An upright plate beside a lifting arm's mast carries its air tank on the outer face and its filter set on the face toward the mast. Measured from the plate's centre, the tank's straps take M8 screws at ±95 mm across and ±75 mm up; the straps are 4 mm thick and the screws 12 mm long. The filter's bracket covers -143 to -102 mm across and 52 to 98 mm up, with M5 screws at (-135, 89) and (-111, 89). Two brackets from the mast, 110 mm wide, meet the inner face at ±75 mm up. The tank weighs about 5 kg, with its axis 92 mm off the plate, and 60 plates a year are wanted.

The tank's moment is only 49 N × 92 mm = 4.5 N m, so threads and welding decide the thickness. With 8 mm of S235 the M8 screws, 8 mm long behind the straps, fill their threads and end flush. They cannot foul anything on the mast side.

The main field is 220 x 210 mm, which leaves 15 mm or more from each tank screw to an edge. The screws lie 40 mm outside the 110 mm brackets, so the welds stay clear of the threads.

The filter bracket lies partly beyond that field. An ear, 70 mm tall at the top corner, reaches out to 186 mm and backs the whole bracket. Widening the plate over its full height would add steel where nothing is fixed.

The plate is laser cut in one piece, with 5 mm corners, and tapped.

The model, in build123d:

```python
"""Tank plate."""

from build123d import *

SADDLE_T = 8
TANK_SCREW_GRID = (190, 150)
TANK_PLATE_W, TANK_PLATE_H, TANK_PLATE_Z, FILTER_EAR_TO = 220, 210, 1625, -186
FILTER_X = -149
FILTER_Z = 1678
FILTER_SCREWS = [(14, 36), (38, 36)]


def grid(x, y):
    return [(i * x / 2, j * y / 2) for i in (-1, 1) for j in (-1, 1)]


def holes(d, spots):
    """Through holes along z."""
    with Locations(*spots):
        Hole(d / 2)


with BuildPart() as plate:
    with BuildSketch() as face:
        Rectangle(TANK_PLATE_W, TANK_PLATE_H)
        with Locations((0, TANK_PLATE_H / 2)):
            Rectangle(-FILTER_EAR_TO, 70, align=(Align.MAX, Align.MAX))
        fillet(face.vertices(), 5)
    extrude(amount=SADDLE_T)
    holes(8, grid(*TANK_SCREW_GRID))
    holes(5, [(FILTER_X + x, FILTER_Z - TANK_PLATE_Z + y) for x, y in FILTER_SCREWS])

result = plate.part
```
